Seal for a hand-hole cover on the underside of a steel box with cables in it. The box tilts, so water and grinding dust can come from any side; IP54 is asked.

The opening is 150 × 220 mm with 30 mm corners. Its cover is a flat 3 mm sheet of 230 × 300 mm, also with 30 mm corners. From the opening's centre, the cover's four M8 screws sit at 97 mm along the short side's direction and 110 mm along the long one. Each passes through a steel spacer, 14 mm across and 4 mm long, that sets the gap between cover and box. The cover comes off now and then and goes back on the same seal. Quantity: 20 a year.

A 3 mm cover can't press evenly on a hard seal, so this one is soft: closed-cell EPDM foam, which doesn't soak up water. It starts 6 mm thick and the spacers stop it at 4 mm, squeezed by a third however hard the screws are turned.

The frame matches cover and opening, 230 × 300 mm outside and 150 × 220 mm inside, which makes it 40 mm wide. The screw holes lie inside that width, with 23 mm of foam between them and the opening's rounded corners and 11 mm outside.

The holes are 13.4 mm for spacers of 14 mm. The foam grips them, so that they don't fall out when the cover is lifted overhead.

At 20 a year a cutting die isn't worth its price. The sheet is cut by laser.

CAD program (FreeCAD, mm):

```python
"""Port gasket."""

import FreeCAD as App
import Part
from FreeCAD import Vector

CLEAR = {4: 4.5, 5: 5.5, 6: 6.6, 8: 9, 10: 11, 12: 13.5, 16: 17.5, 20: 22}  # ISO 273 medium


def grid(xs, ys):
    return [(x, y) for x in xs for y in ys]


WINDOW_R = 30
COVER_LAP = 40
COVER_SCREW_LAP = 22
GASKET_FREE = 6
SPACER = {4: (4.3, 8), 8: (8.4, 14)}
SPACER_GRIP = 0.96
PORT = (150, 220)
PORT_HOLES = grid((-PORT[0] / 2 - COVER_SCREW_LAP, PORT[0] / 2 + COVER_SCREW_LAP), (-PORT[1] / 2, PORT[1] / 2))


def rounded_plate(width, height, r, t, centre):
    corner = Vector(centre[0] - width / 2, centre[1] - height / 2, 0)
    plate = Part.makeBox(width, height, t, corner)
    upright = [e for e in plate.Edges if e.BoundBox.ZLength > t / 2]
    return plate.makeFillet(r, upright)


def drilled(part, points, d, t):
    holes = [Part.makeCylinder(d / 2, t + 2, Vector(x, y, -1)) for x, y in points]
    return part.cut(holes)


def lid(width, height, r, holes, t, gasket, centre=(0, 0), pegs=()):
    """A cover, or its gasket, for an opening of that size"""
    part = rounded_plate(width + 2 * COVER_LAP, height + 2 * COVER_LAP, r + COVER_LAP * (r > WINDOW_R), t, centre)
    if gasket:
        part = part.cut(rounded_plate(width, height, r, t, centre))
    part = drilled(part, holes, round(SPACER_GRIP * SPACER[8][1], 1) if gasket else CLEAR[8], t)
    if pegs:
        part = drilled(part, pegs, round(SPACER_GRIP * 8, 1) if gasket else CLEAR[8], t)
    return part


result = lid(*PORT, WINDOW_R, PORT_HOLES, GASKET_FREE, True)
Part.show(result)
```
